- Links a robot's head to the servo that nods it; servo and cradle move with the head.
- Datum: the nod axis midway between the neck's two arms; x right, y forward, z up, in mm.
- Arms: inner faces at x = ±25, 20 deep, tops 10 above the axis.
- Servo: shaft on the axis, horn face at x = -27. The tabs' undersides are at x = -9, 53.6 long, with screws on 48 x 10. The case, 40.3 x 20, spans z = -10 to 30 and ends at x = 17.6; other makes reach x = 20. The lead leaves at the lower end.
- Pivot in the right arm: a shoulder screw with 4 of M3 thread, its step at x = 24.
- Head: four 9 mm posts at (±14,±9) end at z = 47, with M3 screws from above.
- Load: 0.27 kg of head; 0.95 N m if the servo stalls.
- Two a year, indoors.

The load runs from the servo's tabs up to the head's posts, with the pivot opposite, so the shape is a bridge: a roof, a tab plate and a cheek.

The tab plate is 7.5 mm thick, for tapping screws straight into plastic. A stall puts 0.95/0.048 = 20 N on each end of the servo, or 10 N a screw. A notch beside the case leaves 4.5 mm past the grommet, so the lead can bend while the servo goes in.

The cheek is 4 mm thick, from x = 20 to 24. That just leaves room for the longest case and holds the pivot's M3 insert. It stays 1 mm off the arm.

The roof spans z = 41 to 48, above the servo's tabs. Four recesses 1 mm deep take the head's posts and locate them, and M3 inserts lie below.

I print it in black PLA on its back. The layers then run through tab plate, roof and cheek, and the head's weight does not pull them apart.

CAD program (FreeCAD, mm):

```python
"""Nod cradle."""

import FreeCAD as App
import Part
from FreeCAD import Vector

INSERT_LENGTH = 4  # brass heat-set inserts, in holes of d + 1
LEAD_IN = 0.4
PLAY = 0.3  # a side, round what is pushed into a printed pocket
SERVO_LENGTH, SERVO_WIDTH, SERVO_SHAFT = 40.3, 20, 10
SERVO_TABS = -18
TAB_HOLES = (48, 10)
GROMMET = (4, 2, 3.6)
LEAD_ROOM = 4.5  # past the grommet, for the 1.3 mm lead to bend while the servo goes in
SERVO_PILOT = 2.3  # for the tab screws
FORK_INSIDE = 25
SADDLE_DEPTH = 2
PIVOT_FLOAT = 1  # the pivot's shoulder slides so far each way in the bearing: only the horn fixes the head sideways
CRADLE_WIDTH, CRADLE_PLATE, CRADLE_ROOF, CRADLE_TOP = 30, 7.5, 41, 48
CRADLE_SCREWS = [(x, y) for x in (-14, 14) for y in (-9, 9)]
CRADLE_BOSS_D = 9
CRADLE_SPIGOT = 1
CHEEK = 4  # leaves room for a case that reaches 29 under its tabs
X = Vector(1, 0, 0)
Z = Vector(0, 0, 1)


def grid(width, length):
    return [(x * width / 2, y * length / 2) for x in (-1, 1) for y in (-1, 1)]


ACROSS = -FORK_INSIDE - SADDLE_DEPTH  # the nod servo, from the nod axis
SERVO_SCREWS = [(y, z + SERVO_SHAFT) for y, z in grid(*TAB_HOLES[::-1])]
CRADLE_POSTS = [Vector(x, y, CRADLE_TOP - CRADLE_SPIGOT) for x, y in CRADLE_SCREWS]
PIVOT_POST = Vector(FORK_INSIDE - PIVOT_FLOAT, 0, 0)


def insert_holes(places, d, into, spare=1, length=INSERT_LENGTH):
    """Holes for heat-set inserts of thread d, with room under the screw's tip."""
    return [Part.makeCylinder((d + 1) / 2, length + spare, place, into) for place in places]


def rectangle(x, width, length, z):
    """A wire across the x axis, centred on height z."""
    corners = [(-1, -1), (1, -1), (1, 1), (-1, 1), (-1, -1)]
    return Part.makePolygon([Vector(x, i * width / 2, z + j * length / 2) for i, j in corners])


def servo_pocket(place, length):
    """The case's window, the notch that passes its grommet with the lead, and pilots for the four tab screws."""
    tabs = place - SERVO_TABS
    start = tabs - 1
    width, height = SERVO_WIDTH + 2 * PLAY, SERVO_LENGTH + 2 * PLAY
    window = Part.makeBox(length, width, height, Vector(start, -width / 2, SERVO_SHAFT - height / 2))
    notch_width, notch_reach = GROMMET[0] + 2 * PLAY, GROMMET[1] + LEAD_ROOM
    notch = Part.makeBox(
        length, notch_width, 2 * notch_reach,
        Vector(start, -notch_width / 2, SERVO_SHAFT - SERVO_LENGTH / 2 - notch_reach),
    )
    pilots = [Part.makeCylinder(SERVO_PILOT / 2, length, Vector(start, y, z), X) for y, z in SERVO_SCREWS]
    mouth = Part.makeLoft([
        rectangle(tabs + LEAD_IN, width, height, SERVO_SHAFT),
        rectangle(tabs, width + 2 * LEAD_IN, height + 2 * LEAD_IN, SERVO_SHAFT),
    ], True, True)
    return [window, notch, *pilots, mouth]


plate = ACROSS - SERVO_TABS
cheek_out = PIVOT_POST.x
low = SERVO_SHAFT - SERVO_LENGTH / 2 - GROMMET[1] - LEAD_ROOM - 3
half = CRADLE_WIDTH / 2

roof = Part.makeBox(cheek_out + 21, CRADLE_WIDTH, CRADLE_TOP - CRADLE_ROOF, Vector(-21, -half, CRADLE_ROOF))

outline = [
    (-half, CRADLE_ROOF), (-half, low + 7), (-half + 7, low),
    (half - 7, low), (half, low + 7), (half, CRADLE_ROOF), (-half, CRADLE_ROOF),
]
tab_plate = Part.Face(Part.makePolygon([Vector(plate, y, z) for y, z in outline])).extrude(X * CRADLE_PLATE)

right, left = Vector(cheek_out, 7, 0), Vector(cheek_out, -7, 0)
top_right, top_left = Vector(cheek_out, half, CRADLE_ROOF), Vector(cheek_out, -half, CRADLE_ROOF)
cheek = Part.Face(Part.Wire([
    Part.Arc(left, Vector(cheek_out, 0, -7), right).toShape(),
    Part.LineSegment(right, top_right).toShape(),
    Part.LineSegment(top_right, top_left).toShape(),
    Part.LineSegment(top_left, left).toShape(),
])).extrude(X * -CHEEK)

cradle = roof.fuse([tab_plate, cheek]).removeSplitter()
cradle = cradle.cut(servo_pocket(ACROSS, CRADLE_PLATE + 2))
cradle = cradle.cut(insert_holes([PIVOT_POST], 3, -X, 0))
boss_radius = CRADLE_BOSS_D / 2 + PLAY
cradle = cradle.cut([
    Part.makeCone(boss_radius, boss_radius + LEAD_IN, CRADLE_SPIGOT, post, Z) for post in CRADLE_POSTS
])
cradle = cradle.cut(insert_holes(CRADLE_POSTS, 3, -Z))

result = cradle.removeSplitter()
Part.show(result)
```
